Last gear in the train of a small spring motor. It must turn three times as fast as the wheel that drives it. Heights are from the main gear's underside, in millimetres.

- Driving wheel: 27 teeth, module 0.5, 20°, profile shift −0.4, tip radius 7.1, axis 9.0 away, teeth at z 3.5 to 5.2.
- Main gear: axis 11.0 away, tip radius 8.35, teeth at z 0 to 2.5. It must pass freely, with both gears floating 0.15 up or down.
- Shaft: steel, 2.0 across, knurled under the gear with crests 0.05 proud, and with a 2.8 shoulder at z 5.2 to stop on. The gear must not slip on it.
- Bearing faces at z 0.45 below and 5.35 above.
- Torque: up to 4.2 N·mm when the winder is forced.
- Wet, lightly greased; 300,000 a year.

A third of 27 is nine teeth. Cut normally, so few would be undercut at 20°, so the profile is shifted out by 0.4 of the module to match the wheel. The tips reach 2.85 mm radius. The roots at 1.75 leave 0.15 mm to the wheel's tips and 0.76 mm of wall over the bore.

It is moulded in acetal, which runs quietly with little grease. At 4.2 N·mm a tooth carries 1.9 N. On a root 0.73 thick and 1.7 wide that is 1.9 x 1.1 x 6 / (1.7 x 0.73²) = 14 MPa.

The teeth begin at z 3.2, so 0.4 mm is left over the main gear's teeth with both end plays used up. Below them a plain hub, 4.4 across, passes the main gear's tips with 0.45 mm and gives the shaft's knurl length to grip. The bore is 1.98, slightly tight, with a lead-in at the shoulder's end. Total height is 4.6 mm, with 0.15 of play at each face.

CAD program (build123d, mm):

```python
"""Output pinion. Its plain hub passes the main gear and takes the knurl; it is pressed on as far as the shaft's journal."""

from math import acos, atan2, cos, degrees, hypot, pi, radians, sin, tan
from build123d import *

MODULE, PRESSURE_ANGLE, SHIFT, ROOT_FLARE = 0.5, 20, 0.4, 0.14
MAIN_TEETH, FIRST_TEETH, WHEEL_TEETH, SECOND_TEETH = 32, 8, 27, 9
PINION_ADDENDUM, WHEEL_ADDENDUM, PINION_THINNING, WHEEL_THINNING = 0.6, 0.35, 0.05, 0.1
PINION_ROOT_R = {FIRST_TEETH: 1.5, SECOND_TEETH: 1.75}
ARBOR_AT, CRANK_AT = (9, 0), (-2, 0)
END_PLAY = 0.15
GATE_ROOM = 0.3
PRESS = 0.02  # on the plain size, 1% of strain; the knurls' crests stand 0.05 proud and carry the torque
LEAD_IN, LEAD_IN_ANGLE = 0.35, 30  # at the mouth of a bore
GEAR_ROOM_H = 5.8
FOOTSTEP_H = 0.6
OUTPUT_D = 2
MAIN_GEAR_H = 2.9
WHEEL_GAP = 0.6
PINION_HUB_D = 4.4


def polar(r, angle, about=(0, 0)):
    return about[0] + r * cos(radians(angle)), about[1] + r * sin(radians(angle))


def bearing(a, b):
    return degrees(atan2(b[1] - a[1], b[0] - a[0]))


def apart(a, b):
    return hypot(b[0] - a[0], b[1] - a[1])


GEAR_H = GEAR_ROOM_H - 2 * END_PLAY
PINION_Z = MAIN_GEAR_H + WHEEL_GAP / 2
GATED_H = GEAR_H - GATE_ROOM
FIRST_STAGE, SECOND_STAGE = MODULE * (MAIN_TEETH + FIRST_TEETH) / 2, MODULE * (WHEEL_TEETH + SECOND_TEETH) / 2
SPAN = apart(ARBOR_AT, CRANK_AT)
COMPOUND_AT = polar(FIRST_STAGE, 180 + degrees(acos((FIRST_STAGE ** 2 + SPAN ** 2 - SECOND_STAGE ** 2) / (2 * FIRST_STAGE * SPAN))), ARBOR_AT)
LEAD_IN_W = LEAD_IN * tan(radians(LEAD_IN_ANGLE))


def peg(d, z0, z1, at=(0, 0), draft=0):
    """A round pin or hole, d across at z0, that widens toward z1 by its draft."""
    way, grow = Plane((*at, z0), z_dir=(0, 0, z1 - z0)), abs(z1 - z0) * tan(radians(draft))
    return Solid.make_cone(d / 2, d / 2 + grow, abs(z1 - z0), way) if draft else Solid.make_cylinder(d / 2, abs(z1 - z0), way)


def bore(d, z0, z1, at=(0, 0), draft=0):
    """A hole from z0 to z1, with a lead-in at z0."""
    length = abs(z1 - z0)
    end = d / 2 + length * tan(radians(draft))
    with BuildPart() as part:
        with BuildSketch(Plane.XZ):
            Polygon((0, 0), (d / 2 + LEAD_IN_W, 0), (d / 2, LEAD_IN), (end, length), (0, length), align=None)
        revolve(axis=Axis.Z)
    return Plane((*at, z0), z_dir=(0, 0, z1 - z0)) * part.part


def prism(sketch, z0, z1, draft=0):
    """A sketch drawn from z0 to z1, narrowing by its draft."""
    with BuildPart() as part:
        extrude(Pos(0, 0, z0) * sketch, abs(z1 - z0), dir=(0, 0, z1 - z0), taper=draft)
    return part.part


def toothed(teeth, turn):
    """An involute wheel with a tooth at turn. Pinions are shifted out, and their wheels in."""
    pitch_r, angle = MODULE * teeth / 2, radians(PRESSURE_ANGLE)
    if teeth in PINION_ROOT_R:
        shift, tip_r, root_r, thinning, flare = SHIFT, pitch_r + PINION_ADDENDUM, PINION_ROOT_R[teeth], PINION_THINNING, 0
    else:
        shift, tip_r, root_r, thinning, flare = -SHIFT, pitch_r + WHEEL_ADDENDUM, pitch_r - MODULE * (SHIFT + 1.25), WHEEL_THINNING, ROOT_FLARE
    base_r, thick = pitch_r * cos(angle), MODULE * (pi / 2 + 2 * shift * tan(angle)) - thinning

    def half(r):
        roll = acos(min(base_r / r, 1))
        return degrees(thick / (2 * pitch_r) + tan(angle) - angle - tan(roll) + roll)

    root = half(base_r) + degrees(flare / root_r)
    radii = [base_r + (tip_r - base_r) * k for k in (0, 0.5, 1)]
    with BuildSketch() as wheel:
        with BuildLine():
            for k in range(teeth):
                mid, step = turn + 360 * k / teeth, 360 / teeth
                for side in (-1, 1):
                    Line(polar(root_r, mid + side * root), polar(base_r, mid + side * half(base_r)))
                    ThreePointArc([polar(r, mid + side * half(r)) for r in radii])
                Line(polar(tip_r, mid - half(tip_r)), polar(tip_r, mid + half(tip_r)))
                Line(polar(root_r, mid + root), polar(root_r, mid + step - root))
        make_face()
    return wheel.sketch


with BuildPart() as part:
    add(peg(PINION_HUB_D, FOOTSTEP_H, PINION_Z))
    add(prism(toothed(SECOND_TEETH, bearing(CRANK_AT, COMPOUND_AT) + 180 / SECOND_TEETH), PINION_Z, GATED_H))
    add(bore(OUTPUT_D - PRESS, GATED_H, FOOTSTEP_H), mode=Mode.SUBTRACT)

result = part.part
```
